Two coaxial knobs hang under a microscope's stage, and this post carries both. Measured down from the stage's top face, the stage plate offers a 12 mm hole from 7.5 to 15 mm and a 16 mm counterbore from there to its underside at 16 mm; a steel pinion tube, bored 8.06 mm with a 0.8 mm wall, turns on the post from 16.2 to 62 mm, and a knob's set screw presses on that tube at 50.8 mm. A 25 N wave washer and the nut that sets its drag take 66 to 75.5 mm, while a 4 mm steel axle runs through the middle, its pinion turning on the post's top at 9 mm and its 30 N washer pressing on the lower end at 75.5 mm. Students may push sideways with 20 N at 85 mm; the knobs are wiped with ethanol, and the yearly need is 4,000.

One turned post gives both controls a common axis: the pinion tube runs on its 8 mm outside and the axle in its reamed 4.1 mm bore. Free-cutting brass machines well and runs against both steel parts without seizing.

An M12 x 0.75 thread holds the post in the plate, and a 15.96 mm flange centres it in the 16 mm counterbore, since a thread alone would leave it loose sideways. The flange stands 0.2 mm proud, so the pinion rubs on brass and not on the painted plate. Two 1.6 mm holes in it take a pin spanner.

The worst section is just under the flange. A push of 20 N gives 20 x (85 - 16.2) = 1,376 N mm; on 46.8 mm³ that is 29 MPa.

Between 47 and 55 mm down the stem is relieved to 7.6 mm. If the set screw dents the thin tube inward, it still turns. The lower end has a fine M8 x 0.75 thread, so the nut sets drag in small steps.

The part in build123d (millimetres):

```python
"""Control post. Screwed into the stage plate and centred by its flange; relieved under the Y knob's set screw."""

from collections import namedtuple
from build123d import *

STAGE_T = 16
POST_TOP = -9
POST_D = 12
POST_FLANGE = 16
POST_SEAT = -15
POST_NUT = (-75.5, -66.6)
CUT = Mode.SUBTRACT
UP = (0, 0, 1)


def facing(at, way):
    return Location(Plane(at, z_dir=way))


def outline(*corners):
    """A polygon; a third number rounds its corner."""
    with BuildSketch() as sketch:
        Polygon(*[c[:2] for c in corners], align=None)
        for x, y, r in (c for c in corners if len(c) == 3 and c[2]):
            fillet(sketch.vertices().sort_by_distance((x, y, 0))[0], r)
    return sketch.sketch


def turn(*profile, mode=Mode.ADD):
    """Revolves a section of (diameter, z) corners about z."""
    revolve((Plane.XZ * outline(*[(d / 2, *rest) for d, *rest in profile])).face(), Axis.Z, mode=mode)


PITCH = {2: 0.4, 2.5: 0.45, 3: 0.5, 4: 0.7, 5: 0.8}
Bore = namedtuple("Bore", "kind d depth way at pitch sink")


def holes(kind, d, depth, way, *places, pitch=0, sink=0):
    """Holes to drill, ream or tap; sink is the diameter of a countersink."""
    return [Bore(kind, d, depth, tuple(way), tuple(at), pitch or (PITCH[d] if kind == "tap" else 0), sink) for at in places]


def drill(bores):
    tools = []
    for b in bores:
        r, core, deep = b.d / 2, (b.d - b.pitch) / 2, b.depth + 3 * b.pitch
        mouth = [(b.sink / 2 + 0.5, -0.5), (r, b.sink / 2 - r)] if b.sink else [(r, -0.5)]
        section = dict.fromkeys([(0, -0.5), *mouth, (r, b.depth), (core, b.depth), (core, deep), (0, deep + 0.6 * core)])
        tools.append(facing(b.at, b.way) * Solid.revolve(Face(Wire.make_polygon([(x, 0, z) for x, z in section])), 360, Axis.Z))
    if tools:
        add(tools, mode=CUT)


FLANGE_HOLES = holes("drill", 1.6, 1.4, UP, *[(0, y, -STAGE_T - 0.2) for y in (-6.4, 6.4)])  # for a pin spanner

flange, under, end = POST_FLANGE - 0.04, -STAGE_T - 0.2, POST_NUT[0]
with BuildPart() as post:
    turn((4.1, POST_TOP), (POST_D, POST_TOP), (POST_D, POST_SEAT + 1.2), (10.9, POST_SEAT + 1.2), (10.9, POST_SEAT), (flange, POST_SEAT), (flange, under),
         (8, under), (8, -47), (7.6, -47), (7.6, -55), (8, -55), (8, end), (4.1, end))
    drill(FLANGE_HOLES)

result = post.part
```
